A hand-cranked worm shaft runs in an iron sleeve. This part turns with the shaft, rubs on the sleeve's outer end and stops the shaft from being drawn inwards. Distances are from that end.

- Sleeve end: flat, 20 mm bore, 36 mm outside.
- Shaft: 20 mm; its full M20x1 thread starts at 6 mm.
- Two slotted nuts, each 6 mm thick and 32 mm across, hold the part and set an end play of some hundredths. They must not be worked loose.
- Driving pin: 2 mm thick, 1.5 mm proud of the shaft, centred at 1.5 mm. It sits loosely in its hole and must not escape.
- The part goes on over the thread, after the pin.
- Room: a 34 mm bore all round, closed at 19 mm by the handwheel's seat.
- Thrust up to 700 N; greased.
- 400 a year.

End play of some hundredths stays even through a turn only if both faces are flat and parallel. The washer is therefore turned from C45 bar, hardened, and ground on both faces. Hardening also protects the face that rubs.

At 30 mm outside it clears the 34 mm room by 2 mm all round. Inside its chamfers it bears on about 310 mm2, so 700 N gives 2.3 MPa.

It is 6 mm thick. If it were thinner, the first nut would run out of full thread before it seated. With 12 mm of nuts behind it, 1 mm is left before the handwheel's seat.

A notch 2.2 mm wide is broached right through the bore, so the washer slides over the pin. The pin makes it turn with the shaft, and so it can't drag the nuts round. The notch ends at 12 mm radius, and the 3 mm of ring outside it shuts the pin in.

CAD program (CadQuery, mm):

```python
"""Thrust washer."""

import cadquery as cq

EDGE = 0.5
SHAFT_D = 20
WASHER_D = 30
WASHER_T = 6
PIN_D = 2
PIN_PROUD = 1.5

WASHER_NOTCH_W, WASHER_NOTCH_R = PIN_D + 0.2, SHAFT_D / 2 + PIN_PROUD + 0.5

washer = (
    cq.Workplane("XY")
    .circle(WASHER_D / 2)
    .circle((SHAFT_D + 0.1) / 2)
    .extrude(WASHER_T)
    .edges("%CIRCLE")
    .chamfer(EDGE)
)

notch = cq.Workplane("XY").box(
    WASHER_NOTCH_R, WASHER_NOTCH_W, WASHER_T, centered=(False, True, False)
)

result = washer.cut(notch)
```
